Inside a gravity-fed drinking-water tap, this part opens the valve when a button pushes it backward by up to 4.8 mm. From the seat face, a 15 mm chamber lies behind and an 8 mm throat runs 26 mm forward, widened between 3.5 and 13.5 mm where the outlet leaves; the button rests 33 mm forward and must have 1 mm of free travel. It carries a silicone seal (11 x 6 x 2 mm, squeezed to 1.7 mm on the seat) and a 5.5 x 1.5 mm O-ring, while a spring of 7.6 mm inside diameter presses from behind with 6 to 7.7 N. Water reaches 85 °C, and twenty are needed a year.

Guiding and letting water past are the two jobs of the head, so I start from 12 mm square stainless bar. Turned to 14.8 mm over its corners, the head slides in the 15 mm chamber and leaves about 38 mm² beside its flats. The 4 mm neck leaves the same area in the throat.

The seal sits in a 2 mm groove between the head and a 7.4 mm collar. The collar pulls it off the seat, and is itself out of the throat when the tap is open.

The O-ring's groove has a 5.5 mm floor, which squeezes the 1.5 mm cord by 17 %. It lies 20.5 mm from the seat, so even at full travel the ring stays clear of the widened part.

A 7 mm pilot centres the spring. The front end stops 32 mm from the seat for the free travel, and its small centre hole is for the tailstock. In a plain 90° cone a 60° tailstock centre would bear only on its point, so the hole is a 60° cone, 1.6 mm wide at its mouth and 0.7 mm deep. A 0.8 mm pilot, drilled 1.2 mm beyond the cone, keeps the centre's point free, which reaches 0.7 mm into it.

The part in CadQuery (millimetres):

```python
"""Tap stem. Its z runs forward, and the seat face lies at z = 37."""

import cadquery as cq

TAP_CHAMBER = 15
TAP_SEAT = 37
TAP_THROAT = 8
RING_GROOVE = 2
SLIDING_RING_DEEP = 1.25
PISTON_PLAY = 0.1
SEAL_GROOVE = 6.2
SEAL_T = 2
SEAL_SQUEEZED = 1.7
SEAL_Z, KEEPER_D, KEEPER_L = TAP_SEAT - SEAL_SQUEEZED, 7.4, 1.2  # a collar pulls the seal off its seat
STEM_HEAD, STEM_PILOT_D, STEM_NECK_D, STEM_PISTON, STEM_RING = 32, 7, 4, 54, 57.5
STEM_SQUARE = 12  # the head's corners guide the stem, and the water passes its flats
STEM_END = 69
STEM_TIP = 5
STEM_CENTRE, CENTRE_PILOT, CENTRE_PILOT_L = 1.6, 0.8, 1.2  # the tailstock's hole: its mouth, and a pilot that clears the centre's point


def section_of(profile):
    """Half section of a turned piece, from its corners as (diameter, z)."""
    return cq.Workplane("XZ").polyline([(d / 2, z) for d, z in profile]).close()


PISTON_D, GUIDE_D = TAP_THROAT - PISTON_PLAY, TAP_CHAMBER - 2 * PISTON_PLAY
CENTRE_CONE = STEM_END - (STEM_CENTRE - CENTRE_PILOT) / 2 * 3 ** 0.5  # the 60 degree cone ends here, and the pilot begins
CENTRE_HOLE = [(0, CENTRE_CONE - CENTRE_PILOT_L), (CENTRE_PILOT, CENTRE_CONE - CENTRE_PILOT_L + 0.3 * CENTRE_PILOT), (CENTRE_PILOT, CENTRE_CONE), (STEM_CENTRE, STEM_END)]
STEM_OUTSIDE = [(STEM_TIP, STEM_END), (PISTON_D, STEM_END - 1), (PISTON_D, SEAL_Z), (GUIDE_D - 1, SEAL_Z), (GUIDE_D, SEAL_Z - 0.5), (GUIDE_D, STEM_HEAD - 2)]
STEM_GROOVES = [(TAP_THROAT - 2 * SLIDING_RING_DEEP, STEM_RING - RING_GROOVE / 2, STEM_RING + RING_GROOVE / 2),
                (STEM_NECK_D, SEAL_Z + SEAL_T + KEEPER_L, STEM_PISTON), (KEEPER_D, SEAL_Z + SEAL_T, SEAL_Z + SEAL_T + KEEPER_L),
                (SEAL_GROOVE, SEAL_Z, SEAL_Z + SEAL_T), (STEM_PILOT_D, STEM_HEAD - 2, STEM_HEAD)]


def grooved(part, grooves):
    """Grooves round the part, each (floor diameter, from z, to z)."""
    for d, z0, z1 in grooves:
        ring = section_of([(d, z0), (d + 30, z0), (d + 30, z1), (d, z1)])
        part = part.cut(ring.revolve(360, (0, 0, 0), (0, 1, 0)))
    return part


stem = section_of([*CENTRE_HOLE, *STEM_OUTSIDE, (0, STEM_HEAD - 2)]).revolve(360, (0, 0, 0), (0, 1, 0))
stem = grooved(stem, STEM_GROOVES)
stem = stem.intersect(cq.Workplane("XY").box(STEM_SQUARE, STEM_SQUARE, STEM_END, centered=(True, True, False)))

result = stem
```
